Plaster casts are fixed to this part, and the part is fixed to a dental articulator, so that a cast can be taken off and put back exactly. It must fit both the upper and the lower frame. Millimetres from the screw's axis and the frame's seating face:

- M5 stud from the frame, reaching up to 8.0 past the seating face.
- Two conical dimples in the frame, 45° walls, 2 deep: 8 across at 23.5 to the front, 6 across at 17.5 to the rear.
- The lower frame has a recess 21.6 across round the screw; the part must bear outside it.
- Free room: 40 to the front, 38 to the rear, 40 to either side.
- Cast: up to 300 g, of plaster poured wet, which must not pull off or reach the thread.
- Four go with each instrument: 16,000 a year.

At 16,000 a year, with pegs, hub and holes in one piece, die-cast A380 aluminium is the cheap way; only the thread is cut afterwards. The castings are tumbled and left bare.

The plate is 60 mm wide, 56.5 mm long and 2.5 mm thick, and stands 2 mm off the frame. It touches only at a cross rib, at the shoulders round the pegs and, on the upper frame, at the hub, so there is little to scrape clean. The rib is 46 mm long, which carries it well past the 21.6 mm recess.

Two conical pegs, 0.1 mm smaller than their dimples, fix the direction. Their different sizes and distances allow only one way round.

The M5 thread is 9.2 mm deep, longer than the stud's reach, in a hub that is blind on the cast's side, so plaster cannot enter from there. The hub projects into the cast. Four holes widen from 6 to 8 mm toward the frame, so the set plaster is keyed in and cannot pull out.

On the frame's side, tape keeps plaster from the thread. The holes open into the 2 mm gap and end 2.2 mm from the lower frame's recess, where the hub's mouth is uncovered, so wet plaster pressed through bare holes can reach the stud. Each hole is covered on the frame's side with a 12 mm square of PVC tape, its edges parallel to the rib, before the plate is screwed on and the plaster poured. The square laps the 8 mm hole by 2 mm and stays clear of the rib, hub and shoulders, so no tape lies where the plate bears on the frame. Each new cast needs new tape, and the instrument's instructions must say so.

The model, in OpenSCAD:

```openscad
// Mounting plate.

$fn = 96;

DIMPLES = [[-23.5, 8], [17.5, 6]];  // for a mounting plate's pegs: x from its screw, diameter
DIMPLE_DEPTH = 2;
DRAFT = 3;
TAP_DRILL = [[4, 3.3], [5, 4.2], [6, 5]];
MOUNT_PLAN = [[-31.5, 30, 29.5], [25, 30, 15]];  // x of the side, half width, corner radius
MOUNT_T = 2.5;
MOUNT_GAP = 2;
MOUNT_HUB = 13;
MOUNT_RIB = 46;
PLASTER_HOLES = 4;
PLASTER_RADIUS = 17;

RIB_W = 3.5;
ROOT = 0.8;  // fillet at the roots of the bosses and the rib
bottom = -MOUNT_GAP - MOUNT_T;
eps = 0.01;

function slope(degrees) = tan(degrees);

function arc(centre, r, from, to, steps = 16) =
    r == 0 ? [centre] :
    [for (i = [0:steps])
        let (a = from + (to - from) * i / steps)
        centre + r * [cos(a), sin(a)]];

// Half section of a drafted boss, with a fillet at its root and a rounded tip.
module boss_profile(d, height, taper = DRAFT, root = 0, tip = 0, sunk = 0) {
    k = tan(45 - taper / 2);  // from a drafted wall to the centre of a unit fillet
    foot = d / 2 + root * k;
    end = d / 2 - height * slope(taper);
    polygon(concat(
        [[0, -sunk]],
        sunk > 0 ? [[foot, -sunk]] : [],
        arc([foot, root], root, 270, 180 + taper),
        arc([end - tip * k, height - tip], tip, taper, 90),
        [[0, height]]
    ));
}

// A drafted round boss, sunk a little into the face that it stands on.
module boss(d, height, taper = DRAFT, root = 0, tip = 0) {
    rotate_extrude()
        boss_profile(d, height, taper, root, tip, sunk = eps);
}

// A tapped hole with its drill point, down from the origin.
module tapped(size, tap_depth, depth) {
    tap = size / 2;
    drill = lookup(size, TAP_DRILL) / 2;
    rotate_extrude()
        polygon([
            [0, eps],
            [tap, eps],
            [tap, -tap_depth],
            [drill, -tap_depth],
            [drill, -depth],
            [0, -depth - 0.6 * drill]
        ]);
}

// The plate's rounded plan, drafted and rounded toward the bottom.
module plate() {
    translate([0, 0, -MOUNT_GAP])
        mirror([0, 0, 1])
            hull()
                for (corner = MOUNT_PLAN, side = [0, 1]) {
                    r = corner[2];
                    mirror([corner[0] < 0 ? 1 : 0, 0, 0])
                        mirror([0, side, 0])
                            translate([abs(corner[0]) - r, corner[1] - r, 0])
                                rotate_extrude(angle = 90, $fn = 192)
                                    boss_profile(2 * r, MOUNT_T, tip = 0.6);
                }
}

module rib() {
    span = MOUNT_RIB - RIB_W;
    for (y = [-span / 2, span / 2])
        translate([0, y, 0])
            boss(RIB_W, MOUNT_GAP, 10, root = ROOT);
    rotate([90, 0, 0])
        linear_extrude(height = span, center = true)
            for (side = [0, 1])
                mirror([side, 0])
                    boss_profile(RIB_W, MOUNT_GAP, 10, root = ROOT, sunk = eps);
}

// Built with the faces that meet the member on z = 0.
module mounting_plate_casting() {
    difference() {
        union() {
            plate();
            // hub, bearing rib and pegs
            translate([0, 0, bottom])
                mirror([0, 0, 1])
                    boss(11 - 2 * MOUNT_T * slope(DRAFT), MOUNT_HUB + bottom, root = ROOT, tip = 2);
            translate([0, 0, -MOUNT_GAP]) {
                boss(13, MOUNT_GAP, 10, root = ROOT);
                rib();
            }
            for (dimple = DIMPLES)
                translate([dimple[0], 0, 0]) {
                    translate([0, 0, -MOUNT_GAP])
                        boss(dimple[1] + 1.2, MOUNT_GAP, 5, root = ROOT);
                    boss(dimple[1] - 0.1, DIMPLE_DEPTH - 0.4, 45);
                }
        }
        // the plaster keys into holes that widen toward the member, where tape covers them before pouring
        for (i = [0:PLASTER_HOLES - 1])
            rotate(45 + i * 360 / PLASTER_HOLES)
                translate([PLASTER_RADIUS, 0, bottom - eps])
                    cylinder(h = MOUNT_T + 2 * eps, r1 = 3, r2 = 4);
    }
}

difference() {
    mounting_plate_casting();
    tapped(5, 9.2, 10.5);  // blind, so that no plaster reaches the thread from the cast's side
}
```
